Front frame of a car instrument cluster, 300,000 a year. It hides the lamps, shades the gauges and carries the window. Datum, mm: dial face z=0, midway between main hubs; y up, z to the driver.

- Hubs (±80,0), (0,39). Trim rings: Ø109, z=27, tops leaned back 12.5°; Ø46.6, z=13, level. Necks Ø104.6 and Ø42.2 hold a 1.6 lip.
- Display 34x45 at (0,-17.5); arrow lamps (±34,50).
- Housing behind z=0: Ø7 tubes at (±60,64), (±45,-50), screws 2.9 reaching z=-1.6; catch bars (±65,75.2), edge z=-5.5; top edge R530 through (0,84.7), rebated 1.2 deep and 1.8 down at x=±(17.8 to 46.2) for a lip of the frame. Dial pegs Ø4 at (±47,52) stand up to z=0.5.
- Dashboard screw 5 mm at (0,94.5), seat z=-12, 29.4 wide.
- Stalk Ø4.4, collar Ø8, at (34,-45).
- Window: inner face through (y,z) (80,27.5), (0,36), (-80,55). Skirt inside, taken at z=0 and narrowing 0.6° forwards, from (0,75.6): arcs R410.3/12.8°, R68.6/77.2°, R77.3/54°, R50.8/61°, reversed R95.7/25°. Barbed arms, 9 wide, barbs away from y=0, catch at z=6: (0,78.4), (±96.5,68.4); z=28: (0,-62.4), (±125.5,-64). A Ø2 guide rib runs down the middle of each barbed face, 0.6 proud at the catch.
- Palm 50 N; 85 °C.

Every neighbour hangs on one datum, so the frame is a single injection moulding. Black PC-ABS is opaque and stays stiff at 85 °C.

The visor wall ends on the window's inner curve, so the palm's 50 N goes into its rim and not into the barbed arms. It is 2.6 mm thick at the floor and about 1.6 mm at the lower front edge, because both faces have 0.6° of draft. Five loops and a bar catch the window's arms.

Conical tubes rise from the 2.5 mm floor to the rings, each with a 1.6 mm lip. Their feet leave 42 mm between the main gauges, enough for a 39 x 55 mm display opening.

Four Ø6.4 bosses, 9 mm long, enter the housing's tubes with 0.3 mm of play all round and give the screws 7.4 mm of depth. Two hooks hold the top edge before the screws go in. The block above the gauges is hollow from behind, to avoid thick sections. A sleeve guides the stalk up to z=41.

The part in CadQuery (millimetres):

```python
"""Mask."""

import cadquery as cq
from math import copysign, cos, hypot, radians, sin, tan

WALL, RIB, PLAY = 2, 1.5, 0.2
DRAFT, DEEP_DRAFT = 1, 0.6
SIDES = (-1, 1)
HUB_X, FUEL_Y = 80, 39
TACHO, SPEEDO, FUEL = (-HUB_X, 0), (HUB_X, 0), (0, FUEL_Y)
HUBS = (TACHO, SPEEDO, FUEL)
LOBE_X, LOBE_Y, LOBE_R = 138, 58, 55  # dial and housing round the main gauges
DIAL_PEGS, DIAL_PEG_D, DIAL_PEG_TOP = [(s * 47, 52) for s in SIDES], 4, 0.5
LARGE, SMALL = (54.5, 27, 12.5, 59), (23.3, 13, 0, 26.5)
RING_W, RING_T, LIP_T = 3.4, 1.6, 1.6
NECK_T = 1.2
LIP_BACK = -RING_T - LIP_T
VISOR_TOP = 75.3
VISOR_ARCS = [(410, -12.8), (68.3, -77.2), (77, -54), (50.5, -61), (96, 25)]
VISOR_WALL, FLOOR_T, PANEL_SINK = 2.7, 2.5, 0.7
PANEL = [(57, 63, 20), (74, 46, 3), (34, 7, 3)]
MASK_WINDOW = (39, 55, -18)  # width, height, centre
ARROW_X, ARROW_Y = 34, 50
ARROW = [(-5, 2.8), (-0.6, 2.8), (-0.6, 5.5), (5, 0), (-0.6, -5.5), (-0.6, -2.8), (-5, -2.8)]
LENS_CURVE = [(80, 29.5), (0, 38), (-80, 57)]
LENS_BOSS_Z = 42
FRONT_Z = 60
BLOCK_Y, BLOCK_Z = 63, 18
POCKETS, POCKET_W = [(20.5, 75.6), (32, 75.2), (43.5, 74.4)], 6.2  # x, floor
BLIND_HOLE, BLIND_D = (52.5, 77.2), 6.8
END_POCKET_W, CHANNEL_W = 12, 11
CORE_OUTS = [(7.2, 15.8, 75, 83), (25, 27.5, 74.4, 82), (36.5, 39, 73.6, 81.2), (56.4, 71, 70.4, 74.7), (72.6, 76.2, 68.6, 76.5)]  # x0, x1, y0, y1
TONGUE = (18, 46, 1, 1.6)  # from x, to x, thickness, length
TAB_W, TAB_TOP, TAB_HOLE_Y, TAB_HOLE_D = 29, 104.4, 94.5, 7  # clears a 5 mm dashboard screw
TAB_FLOOR, GUSSET = (88, 84.8), (99.6, 86.5)  # y at the plate and at the front
TAB_R, TAB_ROOT, ABOVE = 4.5, 83, 110  # corner radius; a y inside the top wall; a y clear of the tab
STALK_AT = (34, -45)
SLEEVE_D, SLEEVE_BORE, SLEEVE_TOP = 8, 5.8, LENS_BOSS_Z - 1
CASE_CORNERS = [(0, 89.5, 530), (78, 79, 6), (78, LOBE_Y, 4.5), (LOBE_X, LOBE_Y, LOBE_R), (LOBE_X, -63, LOBE_R)]
BOARD_Z = -14
FLANGE_Z = BOARD_Z + WALL
SCREWS = [(s * x, y) for s in SIDES for x, y in ((60, 64), (45, -50))]
PILOT_D = 2.3
BOSS_D = 6.4
BOSS_L = 9
HOOK_W = 9
HOOK_T = 1.6
BARB = 1.4
NOSE = 3.6
RAMP, HOOK_PRELOAD = tan(radians(30)), 0.4
CATCH = [(BARB, -PLAY), (PLAY + HOOK_PRELOAD + PLAY / RAMP, -PLAY), (0, (PLAY + HOOK_PRELOAD) * RAMP)]
LENS_HOOKS = [(0, 78.4, 1, 6), *[(s * 96.5, 68.4, 1, 6) for s in SIDES], (0, -62.4, -1, 28), *[(s * 125.5, -64, -1, 28) for s in SIDES]]
LOOP_H = 15
LOOP_W = 14
GUIDE_RIB, GUIDE_RIB_D = (0, -0.4), 2
TOP_HOOKS = [(s * 65, 75, 1, -5.5) for s in SIDES]


def lean(height, angle=DRAFT):
    return abs(height) * tan(radians(angle))


def ruled(lower, upper):
    """The body between two closed outlines."""
    return cq.Workplane(obj=cq.Solid.makeLoft([lower.val(), upper.val()], True))


def prism(corners, z0, z1, angle=DRAFT):
    """The outline, drawn from z0 to z1, narrowing by the draft angle."""
    return ruled(outline(corners, 0, z0), outline(corners, -lean(z1 - z0, angle), z1))


def block(x0, x1, y0, y1, z0, z1, angle=DRAFT):
    plane = cq.Plane(((x0 + x1) / 2, (y0 + y1) / 2, z0), (1, 0, 0), (0, 0, z1 - z0))
    return cq.Workplane(plane).rect(abs(x1 - x0), abs(y1 - y0)).extrude(abs(z1 - z0), taper=angle)


def pin(at, d, z0, z1, angle=DRAFT):
    return cq.Solid.makeCone(d / 2, d / 2 - lean(z1 - z0, angle), abs(z1 - z0), cq.Vector(*at, z0), cq.Vector(0, 0, z1 - z0))


def across(profile, width):
    """A profile of (y, z) points, drawn along x to both sides."""
    return cq.Workplane("YZ").polyline(profile).close().extrude(width / 2, both=True)


def outline(corners, grow=0, z=0):
    """A symmetric outline from the rounded corners (x, y, radius) of its right half."""
    corners = [*corners, *[(-x, y, r) for x, y, r in reversed(corners) if x]][::-1]
    points = [cq.Vector(x, y, 0) for x, y, _ in corners]
    path = cq.Workplane("XY", origin=(0, 0, z))
    for i, (_, _, radius) in enumerate(corners):
        corner = points[i]
        before = (corner - points[i - 1]).normalized()
        after = (points[(i + 1) % len(points)] - corner).normalized()
        inward = (after - before).normalized()
        turn = before.cross(after).z
        cut = radius * abs(turn) / (1 + before.dot(after))
        centre = corner + inward * hypot(radius, cut)
        scale = (radius + copysign(grow, grow * turn)) / radius
        start = centre + (corner - before * cut - centre) * scale
        middle = centre - inward * (radius * scale)
        end = centre + (corner + after * cut - centre) * scale
        path = path.lineTo(start.x, start.y) if i else path.moveTo(start.x, start.y)
        path = path.threePointArc((middle.x, middle.y), (end.x, end.y))
    return path.close()


def visor_outline(grow=0, z=0):
    x, y, heading = 0, VISOR_TOP + grow, 0
    points = [(x, y)]
    for radius, turn in VISOR_ARCS:
        bend = copysign(radius, turn) - grow
        centre_x, centre_y = x - bend * sin(heading), y + bend * cos(heading)
        for way in (heading + radians(turn / 2), heading + radians(turn)):
            points.append((centre_x + bend * sin(way), centre_y - bend * cos(way)))
        heading = way
        x, y = points[-1]
    right = points[2:]
    left = [(-x, y) for x, y in reversed(right)]
    path = cq.Workplane("XY", origin=(0, 0, z)).moveTo(*left[-1]).threePointArc(points[0], right[0])
    for middle, end in zip(right[1::2], right[2::2]):
        path = path.threePointArc(middle, end)
    path = path.lineTo(*left[0])
    for middle, end in zip(left[1::2], left[2::2]):
        path = path.threePointArc(middle, end)
    return path.close()


def behind_lens(depth):
    """All that lies more than depth behind the lens's face."""
    start, middle, end = [(y, z - depth) for y, z in LENS_CURVE]
    return (
        cq.Workplane("YZ")
        .moveTo(*start)
        .threePointArc(middle, end)
        .lineTo(-200, end[1])
        .lineTo(-200, -100)
        .lineTo(200, -100)
        .lineTo(200, start[1])
        .close()
        .extrude(250, both=True)
    )


def station(x, y, way, catch):
    return cq.Location(cq.Vector(x, y, catch), cq.Vector(0, 0, 1), 90 - 90 * way)


def hook(arm, pad, thick=HOOK_T):
    """A snap hook: the barb points to +y and its ramp bears on an edge PLAY from the origin, the arm rises to its root, and a pad ties it to the wall there."""
    top, half = arm + pad, HOOK_W / 2
    edge = [(half - lean(arm + NOSE), -NOSE), (half, arm), (half - lean(pad), top)]
    side = across([*CATCH, (-lean(top), top), (-thick - lean(top, 1.5), top), (-thick + lean(NOSE, 1.5), -NOSE),
                   (-PLAY, -NOSE), (BARB, -0.7)], HOOK_W + 1)
    front = cq.Workplane("XZ").polyline([*edge, *[(-x, z) for x, z in reversed(edge)]]).close().extrude(5, both=True)
    return side.intersect(front)


def ring_place(hub, size):
    return cq.Location(cq.Vector(*hub, size[1]), cq.Vector(1, 0, 0), -size[2])


TUBES = list(zip(HUBS, (LARGE, LARGE, SMALL)))


def tube(hub, size, inside):
    """The cone from the dial up to a ring, or the room in it."""
    radius, foot = (size[0] - 1, size[3] - WALL) if inside else (size[0] + 0.8, size[3])
    top = cq.Workplane(cq.Plane(ring_place(hub, size))).workplane(offset=-RING_T - LIP_T * inside)
    return ruled(cq.Workplane("XY", origin=(*hub, 0)).circle(foot), top.circle(radius))


def loop(x, y, way, catch):
    """A loop for a lens hook on two ribs down the visor."""
    more = lean(catch + LOOP_H, DEEP_DRAFT)
    inner, outer, reach = LOOP_W / 2 - RIB, LOOP_W / 2 + more, 40
    body = block(-outer, outer, -reach, PLAY + WALL + more, -catch, LOOP_H, DEEP_DRAFT)
    body = body.cut(block(-inner, inner, -reach - 1, PLAY + lean(LOOP_H, DEEP_DRAFT), LOOP_H, -catch, DEEP_DRAFT))
    behind = across([(PLAY, 0), (-WALL, -catch), (5, -catch), (5, 0)], 2 * LOOP_W)
    return body.cut(behind).val().moved(station(x, y, way, catch))


def mask_core_outs():
    """The hollows in the back of the top block, those over the dial's pegs, and the bore of the stalk's sleeve."""
    _, y, _, catch = LENS_HOOKS[0]
    return [*[block(s * x0, s * x1, y0, y1, 0, BLOCK_Z - WALL) for s in SIDES for x0, x1, y0, y1 in CORE_OUTS],
            block(-CHANNEL_W / 2 - 0.3, CHANNEL_W / 2 + 0.3, y, y + WALL + 0.8, 0, catch),
            *[pin(at, DIAL_PEG_D + 5 * PLAY, 0, DIAL_PEG_TOP + PLAY) for at in DIAL_PEGS],
            pin(STALK_AT, SLEEVE_BORE, 0, SLEEVE_TOP, DEEP_DRAFT)]


def tongue():
    """The lip of the mask that laps the housing's top wall."""
    x0, x1, thick, length = TONGUE
    rim = outline(CASE_CORNERS).extrude(-length).cut(outline(CASE_CORNERS, -thick).extrude(-length))
    spans = cq.Workplane("XY").pushPoints([(s * (x0 + x1) / 2, 80) for s in SIDES]).rect(x1 - x0, 20).extrude(-length)
    return rim.intersect(spans)


TAB_PLATE = [(TAB_W / 2, TAB_TOP, TAB_R), (TAB_W / 2, TAB_TOP - 24, TAB_R)]
TAB_UNDERSIDE = [(TAB_FLOOR[1], 0), (TAB_FLOOR[0] - WALL, FLANGE_Z)]


def black_tab():
    plate, inner = FLANGE_Z + WALL, TAB_W / 2 - RIB - PLAY
    tab = prism(TAB_PLATE, FLANGE_Z, BLOCK_Z).intersect(
        across([*TAB_UNDERSIDE, (ABOVE, FLANGE_Z), (ABOVE, plate), (GUSSET[0], plate), (GUSSET[1], BLOCK_Z), (TAB_ROOT, BLOCK_Z), (TAB_ROOT, 0)], 2 * TAB_W)
    )
    scoop = (
        block(-inner, inner, BLOCK_Y, ABOVE, BLOCK_Z, plate)
        .intersect(across([(TAB_FLOOR[0], plate), (ABOVE, plate), (ABOVE, BLOCK_Z), (TAB_FLOOR[1], BLOCK_Z)], TAB_W))
        .edges()
        .filter(lambda e: abs(e.Center().y - sum(TAB_FLOOR) / 2) < 0.1)
        .fillet(WALL)
    )
    hole = cq.Workplane("XY", origin=(0, TAB_HOLE_Y, FLANGE_Z)).circle(TAB_HOLE_D / 2).extrude(WALL, both=True)
    return tab.cut(scoop).cut(hole)


# top block with its tab and pockets
mask = (
    prism(CASE_CORNERS, 0, BLOCK_Z)
    .intersect(block(-LOBE_X, LOBE_X, BLOCK_Y, ABOVE, 0, BLOCK_Z))
    .faces(">Z")
    .edges("not <Y")
    .fillet(RIB)
    .union(black_tab())
    .union(tongue())
)
for s in SIDES:
    for x, floor in POCKETS:
        mask = mask.cut(block(s * x - POCKET_W / 2, s * x + POCKET_W / 2, floor, ABOVE, BLOCK_Z, WALL))
    mask = mask.cut(pin((s * BLIND_HOLE[0], BLIND_HOLE[1]), BLIND_D, BLOCK_Z, WALL))
for x, y, *_ in TOP_HOOKS:
    mask = mask.cut(block(x - END_POCKET_W / 2, x + END_POCKET_W / 2, y - 0.9, ABOVE, BLOCK_Z, 0))

# channel and bar for the lens's middle hook
_, y, _, catch = LENS_HOOKS[0]
mask = mask.cut(block(-CHANNEL_W / 2, CHANNEL_W / 2, BLOCK_Y, ABOVE, BLOCK_Z, WALL))
mask = mask.union(block(-CHANNEL_W / 2 - 1, CHANNEL_W / 2 + 1, y + PLAY, y + PLAY + WALL, catch, BLOCK_Z))

# visor, loops and floor
visor = ruled(visor_outline(), visor_outline(-lean(FRONT_Z, DEEP_DRAFT), FRONT_Z))
mask = mask.union(visor.intersect(behind_lens(WALL)))
for place in LENS_HOOKS[1:]:
    mask = mask.union(loop(*place))
for place in LENS_HOOKS:
    mask = mask.cut(pin(GUIDE_RIB, GUIDE_RIB_D + 5 * PLAY, LOOP_H, 0).moved(station(*place)))
mask = mask.cut(
    ruled(
        visor_outline(-VISOR_WALL + lean(FLOOR_T, DEEP_DRAFT), FLOOR_T),
        visor_outline(-VISOR_WALL + lean(FRONT_Z, DEEP_DRAFT), FRONT_Z),
    )
)
mask = mask.cut(prism(PANEL, FLOOR_T, FLOOR_T - PANEL_SINK, 55))

# gauge tubes, each with a lip for its ring
for hub, size in TUBES:
    mask = mask.union(tube(hub, size, False)).cut(tube(hub, size, True))
    seat = size[0] - RING_W + NECK_T + PLAY
    mask = mask.cut(cq.Solid.makeCone(seat, seat + 0.5, LIP_T, cq.Vector(0, 0, LIP_BACK)).moved(ring_place(hub, size)))

# windows for the display and the turn arrows, and the stalk's sleeve
mask = mask.cut(
    cq.Workplane("XY", origin=(0, MASK_WINDOW[2], 0)).rect(*MASK_WINDOW[:2]).extrude(FLOOR_T).edges("|Z").fillet(1)
)
for s in SIDES:
    arrow = [(s * (ARROW_X + x), ARROW_Y + y) for x, y in ARROW]
    mask = mask.cut(cq.Workplane("XY").polyline(arrow).close().extrude(FLOOR_T))
mask = mask.union(pin(STALK_AT, SLEEVE_D, FLOOR_T, SLEEVE_TOP, DEEP_DRAFT))
for core in mask_core_outs():
    mask = mask.cut(core)
for place in TOP_HOOKS:
    mask = mask.union(hook(BLOCK_Z - WALL - place[3], WALL).val().moved(station(*place)))

# screw bosses, which also locate the mask in the housing
for at in SCREWS:
    mask = mask.union(pin(at, BOSS_D, 0, -BOSS_L))
for at in SCREWS:
    mask = mask.cut(pin(at, PILOT_D, -BOSS_L, 0, DEEP_DRAFT))

result = mask
```
